- Forms one side of the tilting joint in a robot's wrist, and houses a shaft that turns inside it.
- Distances run outward along the joint's axis from the wrist's middle plane.
- The fork's cheek is cast aluminium. It has a 90 mm bore from 88 to 112 mm and, at 112, a machined face 116 mm across with four M6 threads on a 102 mm circle.
- The moving housing rides on a roller bearing, 85 × 120 × 22, at 50 to 72 mm. A 90 × 120 × 12 shaft seal follows at 72 to 84 mm.
- The inner shaft has two bearings 35 × 62 × 14, the first starting at 65 mm, and a 35 × 55 × 8 seal.
- A pulley turns from 123 mm outward.
- Load on the roller bearing: 33 kN in starts and stops, 103 kN in a crash, and 10 kN along the axis, outward.
- Oil inside, dry outside; 400 a year.

One turned sleeve can locate everything concentrically, inside and out.

- Outside it is Ø85 for the roller bearing, Ø89.95 from 72 to 86 mm for the seal, then Ø90 for the fit in the cheek, with a 1 mm taper to lead it in. The step at 72 is the bearing's shoulder and takes the 10 kN. The sleeve goes in from outside, so the seal's running surface has to pass the cheek's tight bore. At the fit's own size, 0.02 mm over the bore, it would be forced through, which can score it and let oil out; at Ø89.95 it passes with 0.05 mm to spare. It is induction-hardened to at least 45 HRC against wear by the lip, and plunge-ground, which leaves no spiral marks to carry oil past it.
- A Ø114 flange, 6 mm thick, lies on the cheek with four holes for M6 screws. It ends at 118 mm, which leaves room for low screw heads before the pulley.
- Inside, the second bearing sits flush with the flange, so the two are as far apart as the pulley allows. The seal is just behind it.
- Between the bearings the bore narrows to 50 mm. In a crash, 103 kN acts 27 mm from the cheek: 2.8 kNm, or 43 MPa there. C45 is ample, and the thick wall keeps the joint stiff.

Outer fits are 0.02 mm over size, so they press in. In the roller bearing that keeps them from fretting. The aluminium cheek, however, outgrows the steel sleeve by 0.0009 mm per degree, so its grip is gone once the wrist is 22 °C warmer than at assembly, and that fit can fret. Set the sleeve in the cheek with a medium-strength retaining compound. Spread it on the sleeve's fit, not in the bore, where the seal's running surface would wipe it up on its way through.

CAD program (build123d, mm):

```python
"""Pivot sleeve."""

import math
from typing import NamedTuple
from build123d import *

LEAD = 1.0
PRESS = 0.02
CUT = Mode.SUBTRACT
Z = Plane.XY


def polar(r, angle, about=(0, 0)):
    return (about[0] + r * math.cos(math.radians(angle)), about[1] + r * math.sin(math.radians(angle)))


def circle_of(r, count, start=0, about=(0, 0)):
    return [polar(r, start + 360 * k / count, about) for k in range(count)]


METRIC = {3: (0.5, 3.4, 5.5, 2.5), 6: (1, 6.6, 10, 5), 8: (1.25, 9, 13, 6), 10: (1.5, 11, 16, 8), 12: (1.75, 13.5, 18, 10), 16: (2, 17.5, 24, 14), 20: (2.5, 22, 30, 17)}


class Holes(NamedTuple):
    """Holes in the face at `level` above the plane `on`; `way` is the side that the face looks to. A tapped hole has d at its thread's size."""
    on: Plane
    level: float
    way: int
    at: list
    d: float
    depth: float
    thread: float = 0
    pitch: float = 0
    reamed: bool = False
    sink: float = 0

    def places(self, lift=0.0):
        return [self.on.location * Pos(u, v, self.level + self.way * lift) * Rot(0 if self.way > 0 else 180, 0, 0) for u, v in self.at]

    @property
    def drill(self):
        return round(self.d - self.pitch + 0.001, 1)


def clear(on, level, way, at, size, depth):
    return Holes(on, level, way, at, METRIC[size][1], depth)


BEARING = {"6004": (20, 42, 12), "6304": (20, 52, 15), "6404": (20, 72, 19), "6205": (25, 52, 15), "6006": (30, 55, 13), "6007": (35, 62, 14), "6307": (35, 80, 21), "NCF2917": (85, 120, 22), "SL045010": (50, 80, 40)}


def tight(bearing):
    """The N7 seat of a bearing's outer ring."""
    return BEARING[bearing][1] - PRESS


SLEEVE_D = 90
SLEEVE_FLANGE = 114
SLEEVE_SEAT = 112
SLEEVE_END = 118
SHAFT_SEAL = {"pinion": (20, 42, 7), "inner": (20, 35, 7), "cross": (25, 47, 7), "idler": (35, 55, 8), "core": (20, 26, 4), "swing": (90, 120, 12)}  # DIN 3760: shaft, bore, width
SLEEVE_HOLES = circle_of(51, 4, 45)
BIG_HUB = 65
SWING_LEFT = -84
SWING_BEARING = BEARING["NCF2917"][2] + SHAFT_SEAL["swing"][2]  # depth of the seat for the bearing and its seal


def section_of(profile):
    """A closed outline of (radius, height) or (radius, height, corner radius) points."""
    face = Face(Wire.make_polygon([(p[0], 0, p[1]) for p in profile]))
    for r, z, corner in (p for p in profile if len(p) == 3):
        face = face.fillet_2d(corner, [min(face.vertices(), key=lambda v: math.hypot(v.X - r, v.Z - z))])
    return face


def turned(profile, on=Z, mode=Mode.ADD, start=0, arc=360):
    """A profile revolved about the normal of `on`."""
    revolve(section_of(profile).moved(on.location * Rot(0, 0, start)), Axis(on.origin, on.z_dir), arc, mode=mode)


def drill(*patterns):
    """Drills, and taps at the major diameter, each pattern; the drill's point is 118 degrees."""
    for h in patterns:
        r = h.drill / 2
        thread = [(h.d / 2, 0), (h.d / 2, -h.thread), (r, -h.thread)] if h.thread else [(r, 0)]
        mouth = [(h.sink / 2, 0), (h.d / 2, (h.d - h.sink) / 2)] if h.sink else thread[:1]
        tool = Solid.revolve(section_of([(0, 0), *mouth, *thread[1:], (r, -h.depth), (0, -h.depth - 0.6 * r)]), 360, Axis.Z)
        add([tool.moved(place) for place in h.places()], mode=CUT)


def bolted(profile, *patterns):
    with BuildPart() as piece:
        turned(profile)
        drill(*patterns)
    return piece.part


def grooved(r, *grooves):
    """The points of grooves (diameter, from, width) in a length of radius r."""
    return [p for d, z, width in grooves for p in ((r, z), (d / 2, z), (d / 2, z + width), (r, z + width))]


SLEEVE_BOLTS = clear(Z, SLEEVE_END, 1, SLEEVE_HOLES, 6, SLEEVE_END - SLEEVE_SEAT + 3)


def sleeve_profile(d, start, collar, bearing, seal, sunk=0, grooves=(), shoulder=None):
    """A bearing at each end, the first `sunk` deeper, and a shaft seal behind the one in the collar (diameter, from, to). The outside steps up at a shoulder (diameter, from, and the diameter and end of the seal's track that it begins with)."""
    (flange, seat, end), width, (_, bore, thick) = collar, BEARING[bearing][2], SHAFT_SEAL[seal]
    r, waist, step = tight(bearing) / 2, bore / 2 - 2.5, end - width - thick - 1
    wide, at, track, to = shoulder or (d, seat, d, seat)
    rise = [(d / 2, at), (track / 2 - 0.5, at), (track / 2, at + 0.5), (track / 2, to), (wide / 2, to + LEAD)] if shoulder else []
    return [(r + 0.5, start), (d / 2 - LEAD, start), (d / 2, start + LEAD), *grooved(d / 2, *grooves), *rise, (wide / 2, seat), (flange / 2, seat), (flange / 2, end - 0.5), (flange / 2 - 0.5, end), (r + 0.5, end),
            (r, end - 0.5), (r, end - width), (bore / 2, end - width), (bore / 2, step), (waist, step), (waist, start + sunk + width), (r, start + sunk + width), (r, start + 0.5)]


SLEEVE_COLLAR = (SLEEVE_FLANGE, SLEEVE_SEAT, SLEEVE_END)
PIVOT_START = -SWING_LEFT - SWING_BEARING
PIVOT_TRACK = (SLEEVE_D - 0.05, 2 - SWING_LEFT)  # passes the cheek's bore freely; induction-hardened to at least 45 HRC and plunge-ground
PIVOT_SHOULDER = (SLEEVE_D + PRESS, PIVOT_START + BEARING["NCF2917"][2], *PIVOT_TRACK)  # takes the outward load of the roller bearing, whose outer ring is fitted with its rib inboard
PIVOT_SLEEVE = sleeve_profile(BEARING["NCF2917"][0] + PRESS, PIVOT_START, SLEEVE_COLLAR, "6007", "idler", BIG_HUB - PIVOT_START, shoulder=PIVOT_SHOULDER)

result = bolted(PIVOT_SLEEVE, SLEEVE_BOLTS)
```
